One end of a tilting cradle needs a trunnion that air can pass through. Eight 4 mm tubes run along its axis to clamps on the cradle, which swings 90° each way at 180°/s.

From the inner face of the cradle's side plate, outward:
- 0 to 12: the plate, bored 25 mm, with four M4 threads on a 38 mm circle at 45°.
- 12 to 21: a loose spacer.
- 21 to 28: a ball bearing, 25 mm bore, in the fixed upright.
- 28 to 47: a collar bored 25 mm, held by a set screw, which carries the position flag.

On the inside the workpiece stands 22 mm from the plate, and the tubes have to turn off in that gap. This end carries half of an 8.5 kg cradle with its work. It gets wiped with cleaner when glue drips. The cell has one such trunnion; we build 60 cells a year.

Tubes first: eight of 4 mm, set in a square ring, need a circle of about 15.3 mm. I bore 16. With a 25 mm journal that leaves a 4.5 mm wall. Half the cradle is 42 N, acting 12.5 mm outside the plate at the bearing's middle. That is 525 N mm on 1,280 mm³, under 1 MPa.

So strength is no issue, and I choose 303 stainless because it turns easily and does not rust under cleaner. Journal and bore are turned in one chucking and run true to each other.

The journal is 24.98 mm, to slide through plate, spacer, bearing and collar. It is 46 mm long and ends 1 mm inside the collar's face. A 48 mm flange lies on the inner face of the plate with four 4.5 mm holes. It is only 5 mm thick, because the tubes need the rest of the 22 mm gap to bend. Both mouths of the bore have a 1.5 mm chamfer so that the moving tubes do not rub on an edge.

CAD program (CadQuery, mm):

```python
"""Hollow stub."""

import math
import cadquery as cq

CLEAR = {3: 3.4, 4: 4.5, 5: 5.5, 6: 6.6, 8: 9}  # ISO 273, medium
LEAD_IN = 0.5


def circle(d, angles):
    return [(d / 2 * math.cos(math.radians(a)), d / 2 * math.sin(math.radians(a))) for a in angles]


FLIP_X = -51
CRADLE_X = -56
UPRIGHT_X = 218
UPRIGHT_T = 12
TRUNNION = (25, 37, 7)
HUB_HOLES = circle(38, range(45, 360, 90))
CRADLE_L = 394
HUB_D = 48
STUB_T = 5
STUB_BORE = 16
COLLAR_L = 19
STUB_OUT = CRADLE_X - CRADLE_L / 2 - (FLIP_X - UPRIGHT_X - UPRIGHT_T)


def turned(profile):
    """Revolves corners (diameter, z) about z."""
    return (
        cq.Workplane("XZ")
        .polyline([(d / 2, z) for d, z in profile])
        .close()
        .revolve(360, (0, 0, 0), (0, 1, 0))
    )


JOURNAL = TRUNNION[0] - 0.02
STUB_L = STUB_OUT + COLLAR_L - 1

stub = turned([(STUB_BORE, 1.5 - STUB_T), (STUB_BORE + 3, -STUB_T), (HUB_D, -STUB_T), (HUB_D, 0), (JOURNAL, 0), (JOURNAL, STUB_L - LEAD_IN),
               (JOURNAL - 1, STUB_L), (STUB_BORE + 3, STUB_L), (STUB_BORE, STUB_L - 1.5)])
holes = cq.Workplane("XY").pushPoints(HUB_HOLES).circle(CLEAR[4] / 2).extrude(-STUB_T)

result = stub.cut(holes)
```
